Under a bonder's mouse, two thin shutters swing between three fixed guide sheets and close the opening round the mouse's stem. Small posts hold this pack together and hang it under the deck.

One post must serve in every place:

- as spacer: sheets 1.5 mm thick, with 6.1 mm holes, kept 1.5 mm apart;
- as pivot: a shutter 1 mm thick turns on it by a 10.3 mm hole;
- as stop: the shutter's edge comes to rest against its side;
- as hanger: between the top sheet and the deck's flat underside, also 1.5 mm apart.

The sheets and the deck are ABS. Loads are those of a hand moving the mouse, a few newtons. The pack is never taken apart. 14 in each machine, 2,800 a year.

Fourteen places need the same 1.5 mm gap, so one stepped disc does all four jobs. It is turned from ABS rod. ABS matches the sheets and the deck, and one solvent cement joins them all.

The spigot is 6 mm in diameter and 1.5 mm long. It fills the sheet's hole with 0.1 mm for glue and ends flush, so the shutter on the other side meets no step. The head is 10 mm in diameter and 1.5 mm high. Its height is the gap itself, which leaves a 1 mm shutter 0.5 mm of play. Its side is the pivot, with 0.3 mm of play in the shutter's hole, and elsewhere the stop.

The head's flat end gives 78 mm² of glue face, or 49 mm² where it covers a hole in the next sheet. Both are ample for a few newtons.

CAD program (build123d, mm):

```python
"""Shutter post."""

from functools import cache
from build123d import *

ADD = Mode.ADD
SHUTTER_GUIDE_T, SHUTTER_ROOM, SHUTTER_POST_D, SHUTTER_SPIGOT = 1.5, 1.5, 10, 6


def outline(corners, plane=Plane.XY):
    """A sketch through corners (u, v) or (u, v, radius)."""
    with BuildSketch(plane) as sketch:
        with BuildLine():
            Polyline(*[c[:2] for c in corners], close=True)
        make_face()
        for corner in corners:
            if corner[2:] and corner[2]:
                fillet(sketch.vertices().sort_by_distance((*corner[:2], 0))[0], corner[2])
    return sketch.sketch


def turn(profile, bore=0, mode=ADD, frame=Location()):
    """Revolves an outer profile of (diameter, z) or (diameter, z, radius) about z; with bore=None the profile is closed in itself."""
    corners = [(p[0] / 2, *p[1:]) for p in profile]
    if bore is not None:
        corners += [(bore / 2, p[1]) for p in (profile[-1], profile[0]) if p[0] != bore]
    return revolve(outline(corners, Plane(frame * Location(Plane.XZ))), Axis(frame.position, Plane(frame).z_dir), mode=mode)


def steps(start, *lengths):
    """The profile of a stepped shaft: (diameter, z at its end) in turn."""
    ends = [start] + [z for _, z in lengths]
    return [(d, z) for k, (d, _) in enumerate(lengths) for z in ends[k:k + 2]]


@cache
def make_shutter_post():
    """Four hang the pack under the deck. Five space each pair of guides: one is also the shutter's pivot, and two are its stops"""
    with BuildPart() as post:
        turn(steps(-SHUTTER_GUIDE_T, (SHUTTER_SPIGOT, 0), (SHUTTER_POST_D, SHUTTER_ROOM)))
    return post.part


result = make_shutter_post()
```
